- Terminal for one wire of 2.5 to 50 mm², carrying up to 100 A. Five to a plug, 10,000 a year.
- Datum: the M6 bolt that holds it on a flat copper seat. Its conical washer is 14 mm across.
- On three seats it stands in a breaker's pocket, 22 mm wide, which ends 8 mm in front of the bolt. The breaker's end face is 24 mm behind the bolt, and the wire arrives from there.
- On the other two seats, fixed faces 18.4 to 18.8 mm apart, between 17 and 23 mm behind the bolt, must keep it from turning.
- The wire is clamped from the front, in line with the bolt, by an M10 set screw with a round point.
- The wire must be replaceable with hand tools.
- Indoor, dry, inside a warm enclosure.

Every feature of the outline can be drawn in one L-shaped section, so the lug is sawn from an extruded 6061-T6 bar in 18 mm lengths. At 10,000 a year that leaves drilling, tapping and plating. The 18 mm width fits between the fixed faces with 0.4 to 0.8 mm of play.

The flat tang is 15.7 mm long and 5 mm thick, enough for the 14 mm washer. It carries 100 / (18 x 5) = 1.1 A/mm² where it joins the body. The body reaches 24 mm behind the bolt, flush with the breaker's end. The tang reaches 7.7 mm in front of the bolt, 0.3 mm short of the pocket's end. With a reach of 8 mm it would come right up to that end, and only the 0.2 mm of play round the bolt would be left for tolerances. The edges of the tang's end are rounded by 0.5 mm, so its flat reaches 7.7 - 0.5 = 7.2 mm, and the washer only 7 mm. The 0.8 mm rounding of the other edges would end the flat at 6.9 mm, under the washer's rim.

A 50 mm² wire is 8 mm across if solid, and the 11 mm bore leaves room for strands. The bore's floor is 6 mm thick. Above the bore, the 27 mm high body gives the M10 screw 10 mm of thread. Its round point closes on the curved floor, so a 2.5 mm² wire is held too. Tin plating keeps oxide off the contact faces.

The model, in FreeCAD:

```python
"""Lug. Lug M6, for one wire of 2.5 to 50 mm2."""

import FreeCAD as App
import Part
from FreeCAD import Vector

M6_HOLE = 6.4
LUG_W, LUG_L, LUG_H, LUG_TANG, WIRE_D, WIRE_H = 18, 16, 27, 5, 11, 11.5
LUG_TIP = 7.7  # from the bolt to the tang's end, clear of the breaker's pocket

half = LUG_L / 2
points = [(LUG_TIP, 0), (LUG_TIP, LUG_TANG), (-half, LUG_TANG), (-half, LUG_H), (-half - LUG_L, LUG_H), (-half - LUG_L, 0)]
section = Part.makePolygon([Vector(x, -LUG_W / 2, z) for x, z in points + points[:1]])
lug = Part.Face(section).extrude(Vector(0, LUG_W, 0))

# The edges across the width; those of the tang's end are rounded less, so that the washer lies on the flat
for radius, at_tip in (0.8, False), (0.5, True):
    lug = lug.makeFillet(radius, [e for e in lug.Edges if abs(e.CenterOfMass.y) < 0.001
                                  and (e.CenterOfMass.x > LUG_TIP - 0.001) == at_tip])

screw_hole = Part.makeCylinder(M6_HOLE / 2, LUG_TANG + 2, Vector(0, 0, -1))
wire_hole = Part.makeCylinder(WIRE_D / 2, 2 * LUG_L + 2, Vector(-half - LUG_L - 1, 0, WIRE_H), Vector(1, 0, 0))
top_hole = Part.makeCylinder(10 / 2, LUG_H - WIRE_H + 1, Vector(-LUG_L, 0, WIRE_H))
lug = lug.cut(screw_hole).cut(wire_hole).cut(top_hole)

result = lug.removeSplitter()
Part.show(result)
```
